- Closes the top of a steel mast and gives a bolted seat to the plate that carries two arm rests.
- Datum: centre of the mast's top, which is cut at 5°; the cap lies in that plane.
- Mast: tube of 66.7 by 44.5 mm, 2.4 mm wall, 4.8 mm outer corners.
- The arms' plate is 9.5 mm thick and has four M8 screws, 20 mm long, in 9 mm holes at x ±22, y ±10.5. Nobody can reach inside the mast.
- Cables pass through the middle in a bush of 17.8 mm diameter, which reaches down through the cap. Its snap barb, just under the arms' plate, is 18.8 mm across.
- A plastic head hangs under the arms' plate and is lowered with it over the welded cap, with 0.8 mm to spare at each side.
- Loads: 500 N down on each arm, 193 mm behind the mast; or on one arm alone, also 278 mm to its side.
- 150 a year.

Nuts cannot be held inside the mast, so the cap itself must carry the threads. That sets its thickness: 9.5 mm of S235 gives an M8 screw about 1.2 diameters of thread, and the 20 mm screws just pass through it.

With both arms loaded the moment is 1,000 × 0.193 = 193 N m. Tilting about the cap's front or rear edge, the two far screws take about 2.6 kN each, which M8 holds easily.

The outline is the mast's own section, cut by laser, so the cap lines up by its edges and is welded round. At the sides the bead may stand no more than 0.5 mm proud, and is dressed down where it does, or the head will not pass. The slope comes from the tube's cut, and the cap stays a flat plate with square edges.

The middle hole is 19 mm, which clears the bush's body by 0.6 mm all round, but its barb by only 0.1 mm. The arms' plate can sit 0.5 mm off centre in its screw holes, and the barb then cannot spring open on one side. So the hole must grow to 20 mm, which clears the barb by 0.6 mm and still leaves about 10 mm of steel to each thread. The M8 threads are tapped after welding, so heat cannot distort them.

CAD program (CadQuery, mm):

```python
"""Mast cap."""

import cadquery as cq

T_YOKE = 9.53
MAST_W = 66.675
MAST_D = 44.45
MAST_R = 4.8
YOKE_BOLTS = (44, 21)
YOKE_PORT = 18


result = (
    cq.Workplane("XY")
    .rect(MAST_W, MAST_D)
    .extrude(T_YOKE)
    .edges("|Z")
    .fillet(MAST_R)
    .cut(cq.Workplane("XY").circle(YOKE_PORT / 2 + 0.5).extrude(T_YOKE))
    .cut(
        cq.Workplane("XY")
        .rarray(*YOKE_BOLTS, 2, 2)
        .circle(8 / 2)  # M8
        .extrude(T_YOKE)
    )
)
```
